Two of these links keep a gripper's fingers parallel, one for each finger, so 800 are needed a year. The link swings about a pivot on the gripper's base, which is the datum, and carries the finger's pivot 28 mm away. At the datum it turns on a flanged bush with a 3.96 mm shank, 3.2 mm long. At the far end an M3 screw is clamped to it.

Its twin lies in the same plane on a pivot 11 mm to the side and swings as its mirror image. Both go from 3° inward of straight ahead to 57° outward. The gears that drive them run out of mesh at about 86°, so the links themselves must stop the motion well before that, at 65°, against up to 0.11 N·m each.

The stop costs no extra part if the two links block each other. Each has a short tail behind its pivot, turned 30° off the bar's line and 5.6 mm long to the centre of its round end. At 65° that end reaches 5.6 × sin 35° + 2.3 = 5.5 mm sideways, half the pivots' distance, so the tails meet in the middle. The contact acts 4.6 mm from the pivot, with 110 / 4.6 = 24 N.

A flat shape like this is laser-cut from 3 mm acrylic. The piece is the same on both faces, so one pattern turned over serves both sides.

The bar is 4.6 mm wide between 7 mm eyes. At 3° inward the far pivots are 8.1 mm apart, so the eyes still clear each other by 1 mm. The bush hole is reamed to 4 mm; the other is 3.1 mm and locates its screw.

The model, in FreeCAD:

```python
"""Idler link. Its pivot on the gripper's base is its origin; the other link is the same piece turned over."""

import math
import FreeCAD as App
import Part
from FreeCAD import Vector

T = 3  # black acrylic sheet
BLEND_R = 1.5
CLOSE_HOLE = 3.1  # locates an M3 screw
CRANK_L = 28
BAR_W = 4.6
EYE_D = 7
IDLER_Y = 5.5
STOP_AT, TAIL_TURN = 65, 30  # the two links' tails meet at this angle from straight ahead, with the gears' teeth still in mesh; a tail's turn off its bar's line
TAIL_L = (IDLER_Y - BAR_W / 2) / math.sin(math.radians(STOP_AT - TAIL_TURN))
BUSH_HOLE = 4


def crank_arm(hub_d):
    """A bar from its hub to the finger's eye, blended into both."""
    y = BAR_W / 2
    hub_x = math.sqrt((hub_d / 2) ** 2 - y ** 2)
    eye_x = CRANK_L - math.sqrt((EYE_D / 2) ** 2 - y ** 2)
    a, b = Vector(hub_x, -y, 0), Vector(eye_x, -y, 0)
    c, d = Vector(eye_x, y, 0), Vector(hub_x, y, 0)
    outline = Part.Wire([
        Part.LineSegment(a, b).toShape(),
        Part.Arc(b, Vector(CRANK_L + EYE_D / 2, 0, 0), c).toShape(),
        Part.LineSegment(c, d).toShape(),
        Part.Arc(d, Vector(-hub_d / 2, 0, 0), a).toShape(),
    ])
    arm = Part.Face(outline).extrude(Vector(0, 0, T))
    corners = [e for e in arm.Edges if abs(e.CenterOfMass.z - T / 2) < 1e-3]
    return arm.makeFillet(BLEND_R, corners)


def stop_tail():
    """A round-ended bar from the pivot, turned off the crank's line."""
    y = BAR_W / 2
    a, b = Vector(0, -y, 0), Vector(TAIL_L, -y, 0)
    c, d = Vector(TAIL_L, y, 0), Vector(0, y, 0)
    outline = Part.Wire([
        Part.LineSegment(a, b).toShape(),
        Part.Arc(b, Vector(TAIL_L + y, 0, 0), c).toShape(),
        Part.LineSegment(c, d).toShape(),
        Part.LineSegment(d, a).toShape(),
    ])
    tail = Part.Face(outline).extrude(Vector(0, 0, T))
    return tail.rotated(Vector(0, 0, 0), Vector(0, 0, 1), 180 - TAIL_TURN)


link = crank_arm(EYE_D)
link = link.fuse(stop_tail()).removeSplitter()  # the stop
link = link.cut(Part.makeCylinder(CLOSE_HOLE / 2, T + 2, Vector(CRANK_L, 0, -1)))
link = link.cut(Part.makeCylinder(BUSH_HOLE / 2, T + 2, Vector(0, 0, -1)))

result = link
Part.show(result)
```
